The rear body of an oil-filled linear actuator encloses a stepper motor and passes 380 N to a pivot; 24 are needed a year. Positions count forward from that pivot. There a 5 mm pin crosses a fork 6.2 mm wide, and a plastic bush of 7 mm outside diameter, with a flange 1 mm thick, runs on the pin. The motor is 36 mm across and reaches from 38 to 90 mm. A front barrel plugs in with a 36.9 mm spigot and an O-ring at 95.5 mm, then a 38.9 mm shoulder from 100.5 to 109 mm, which has three M3 threads at 104 mm, 120° apart. Also needed are a seat for an M10 × 1 hose fitting, 14 mm across flats with an 8 mm stud, and one for a 16 mm zinc disc on an M4 screw. The oil is at sea pressure.

With oil inside at the sea's own pressure the walls can be thin. The can is bored and turned from 6061-T6 bar, 44 mm across, and anodised.

The bore is 37 mm, which leaves 3.5 mm of wall round the motor. At the mouth it widens to 39 mm, and the three screw holes lie in that wider part. The O-ring therefore passes their edges without touching them, and a short cone squeezes it into the bore.

Behind the motor a smaller room, 24 mm across, gives the hose fitting 8 mm of thread. Two flats milled 20 mm from the axis seat the fitting and the zinc disc. The disc's screw goes into the solid floor, so it cannot leak. The disc's seat and thread are masked in anodising, as the film would insulate the zinc from the can; so are the seats of the three screw heads, through which the zinc also protects the barrel.

The tail is milled to a tang 4.8 mm thick, which with the bush's flange fills 5.8 of the fork's 6.2 mm. Beside the bush's hole about 32 mm² remain, so 380 N gives about 12 MPa.

The model, in OpenSCAD:

```openscad
// Actuator can. The screw holes lie in a wider mouth, which the O-ring passes untouched.

$fn = 96;
eps = 0.01;

PITCH = 0.7;  // M4
CLEAR = 3.4;  // M3
BUTTON_THREAD = 7.5;
EYE_T = 4.8;
EYE_D = 7;
CAN_R = 22;
CAN_BORE_R = 18.5;
CAN_BACK = 12;
CAN_FLOOR = 20;
CAN_END = 109;
CAN_PORT = 27;
CAN_SCREW = 104;
CAN_STEP = 36;
CAN_STEP_R = 12;
CAN_FLAT = 20;
CAN_MOUTH_R = 19.5;
CAN_CONE = [98, 100.5];
CAN_SCREW_ANGLES = [90, 210, 330];
CAN_ANODE = (CAN_BACK + CAN_FLOOR) / 2;

// Places on a round piece that look away from its axis.
module radial(radius, z, angles) {
    for (a = angles)
        rotate([0, 0, a]) translate([radius, 0, z]) rotate([0, 90, 0]) children();
}

module hole(d, depth) {
    translate([0, 0, -depth]) cylinder(d = d, h = depth + eps);
}

// A thread at its major diameter, with the tap drill's run-out below it.
module tapped(d, depth) {
    hole(d, depth);
    hole(d - PITCH, depth + 2.5 * PITCH);
}

// Two flats between z0 and z1, and the seat of a bush through them at z.
module eye(z, z0, z1) {
    for (y = [EYE_T / 2, -EYE_T / 2 - 10])
        translate([-10, y, z0 - eps]) cube([20, 10, z1 - z0 + eps]);
    translate([0, EYE_T / 2, z]) rotate([-90, 0, 0]) hole(EYE_D, EYE_T + eps);
}

module body() {
    rotate_extrude() polygon([
        [0, -7],
        [7 - 1, -7], [7, -7 + 1],
        [7, CAN_BACK],
        [CAN_R - 1, CAN_BACK], [CAN_R, CAN_BACK + 1],
        [CAN_R, CAN_END],
        [CAN_MOUTH_R + 0.5, CAN_END], [CAN_MOUTH_R, CAN_END - 0.5],
        [CAN_MOUTH_R, CAN_CONE[1]],
        [CAN_BORE_R, CAN_CONE[0]],
        [CAN_BORE_R, CAN_STEP],
        [CAN_STEP_R, CAN_STEP],
        [CAN_STEP_R, CAN_FLOOR],
        [0, CAN_FLOOR]
    ]);
}

difference() {
    body();
    // flats for the hose fitting's seal and for the anode
    for (a = [0, 90])
        rotate([0, 0, a]) translate([CAN_FLAT, -CAN_R, 0]) cube([CAN_R, 2 * CAN_R, CAN_STEP - 0.5]);
    eye(0, -7, CAN_BACK - 2);
    radial(CAN_R, CAN_SCREW, CAN_SCREW_ANGLES) hole(CLEAR, 5);
    radial(CAN_FLAT, CAN_PORT, [0]) hole(10, 10);
    radial(CAN_FLAT, CAN_ANODE, [90]) tapped(4, BUTTON_THREAD);
}
```
